This is the floor of a drone's frame, 60 a year, inside a damp hull. It enters through a round opening of 348 mm, and lies in a round recess of 361 mm in the hull's floor.

Datum: hull axis at the underside, nose −y, mm.
- Six ribs on top, 60° apart: M4 screws from below at (149, ±17). Each rib pushes or pulls about 600 N radially.
- Leg brackets below: M4 at (±45, ±99 and ±145); 243 N up at each of four, or 860 N at each front one in a nose-first landing.
- Rail hangers below: M4 at (±58 and ±80, −84 and −153) and (±141, ±47 and ±69). Cargo pulls 294 N.
- All M4 screws pass Ø7 sleeves on which the deck stands; nothing else may project below it.
- M3 spacers on top: (0 and ±120, ±68), (±59, ±49).
- Two modules on top: M3 at (±71 and ±129, 0).
- Flight controller on top: four damping pads, 12 mm square, bonded at (±30, −80 and −134).
- Cable grommets, Ø15: (0, −147), (±102, 102), (102, −102).

A flat plate spreads the rib forces and accepts every fixing, so I laser cut it from 3 mm 6061-T6. Its disc is 328 mm across. A solid rim, 34 mm wide, ties the six ribs together, and inside it the plate is opened into windows between two long bars and three cross bars. The bars lie where leg brackets and spacers need metal.

The foremost hanger screws are 173 mm out, beyond the disc, so two rounded lugs reach them. They make the plate too large for the opening when centred, but shifted 8 mm toward the tail it passes.

The leg and hanger screws get 5.4 mm holes for self-clinching M4 nuts, as nobody can hold a spanner inside later. The modules get pressed studs. The spacer screws are countersunk from below; their heads need 1.7 mm of the 3 mm, and the underside stays flush. Holes of 20 mm clear the grommets.

The part in build123d (millimetres):

```python
"""Deck."""

from build123d import *

CLEAR = {2: 2.4, 2.5: 2.9, 3: 3.4, 4: 4.5}
SINK_D = {2.5: 5.6, 3: 6.7}  # countersinks for ISO 10642
ARMS = 6
DECK_R = 164
DECK_T = 3
DECK_LUG = (36, 14, 30)  # over each foremost hanger: length, width, and how far it reaches into the deck
DECK_WINDOW_R = 130
DECK_BARS_X = [(-51, 28), (51, 28)]  # middle, width
DECK_BARS_Y = [(-77, 26), (0, 18), (77, 26)]
RIB_FOOT, RIB_HEAD = (141, 157), (152, 164)  # from the hull's axis
RIB_SCREW_Y = 17
RIB_FOOT_SCREWS, RIB_HEAD_SCREWS = ([(sum(end) / 2, side * RIB_SCREW_Y) for side in (-1, 1)] for end in (RIB_FOOT, RIB_HEAD))
CLINCH_HOLE = 5.4  # self-clinching nut M4
STUD = (3, 10)  # self-clinching stud M3
TRAY_POSTS = [(x, y) for x in (-120, 0, 120) for y in (-68, 68)]
BOARD_HOLES = [(x, y) for x in (-59, 59) for y in (-49, 49)]
MODULE_X = 100
MODULE_SCREWS = 29
GROMMETS = [(0, -147), (102, -102), (102, 102), (-102, 102)]
GROMMET_ROOM = 20
HOOP_Y = 122
BRACKET_X = 45
BRACKET_SCREWS = 23
CAMERA_RAIL_X = 69
CAMERA_HANGERS_Y = (-153, -84)
PAYLOAD_RAIL_Y = 58
PAYLOAD_HANGER_X = 141
HANGER_SCREWS = 11
OVER = Rot(180, 0, 0)


def round_the_hull(points):
    return [tuple(Vector(p).rotate(Axis.Z, 360 * k / ARMS))[:2] for k in range(ARMS) for p in points]


BRACKETS = [(x, y) for y in (-HOOP_Y, HOOP_Y) for x in (-BRACKET_X, BRACKET_X)]
BRACKET_HOLES = [(x, y + d) for x, y in BRACKETS for d in (-BRACKET_SCREWS, BRACKET_SCREWS)]
CAMERA_HANGERS = [(x, y) for y in CAMERA_HANGERS_Y for x in (-CAMERA_RAIL_X, CAMERA_RAIL_X)]
PAYLOAD_HANGERS = [(x, y) for y in (-PAYLOAD_RAIL_Y, PAYLOAD_RAIL_Y) for x in (-PAYLOAD_HANGER_X, PAYLOAD_HANGER_X)]
HANGER_HOLES = [(x + d, y) for x, y in CAMERA_HANGERS for d in (-HANGER_SCREWS, HANGER_SCREWS)]
HANGER_HOLES += [(x, y + d) for x, y in PAYLOAD_HANGERS for d in (-HANGER_SCREWS, HANGER_SCREWS)]
DECK_NUTS = BRACKET_HOLES + HANGER_HOLES
MODULE_HOLES = [(x + d, 0) for x in (-MODULE_X, MODULE_X) for d in (-MODULE_SCREWS, MODULE_SCREWS)]
DECK_SUNK = TRAY_POSTS + BOARD_HOLES

with BuildPart() as deck:
    with BuildSketch(mode=Mode.PRIVATE) as grid:
        Circle(DECK_WINDOW_R)
        for x, width in DECK_BARS_X:
            with Locations((x, 0)):
                Rectangle(width, 2 * DECK_R, mode=Mode.SUBTRACT)
        for y, width in DECK_BARS_Y:
            with Locations((0, y)):
                Rectangle(2 * DECK_R, width, mode=Mode.SUBTRACT)
    windows = [face.fillet_2d(5, face.vertices()) for face in grid.faces() if face.area > 1000]
    with BuildSketch():
        Circle(DECK_R)
        with Locations(*[(x, y + DECK_LUG[2] / 2) for x, y in CAMERA_HANGERS[:2]]):
            RectangleRounded(DECK_LUG[0], DECK_LUG[1] + DECK_LUG[2], DECK_LUG[1] / 2)
        add(windows, mode=Mode.SUBTRACT)
        with Locations(*GROMMETS):
            Circle(GROMMET_ROOM / 2, mode=Mode.SUBTRACT)
        with Locations(*round_the_hull(RIB_FOOT_SCREWS)):
            Circle(CLEAR[4] / 2, mode=Mode.SUBTRACT)
        with Locations(*DECK_NUTS):
            Circle(CLINCH_HOLE / 2, mode=Mode.SUBTRACT)
        with Locations(*MODULE_HOLES):
            Circle(STUD[0] / 2, mode=Mode.SUBTRACT)
    extrude(amount=DECK_T)
    with Locations(*[Pos(x, y, 0) * OVER for x, y in DECK_SUNK]):
        CounterSinkHole(CLEAR[3] / 2, SINK_D[3] / 2, counter_sink_angle=90)

result = deck.part
```
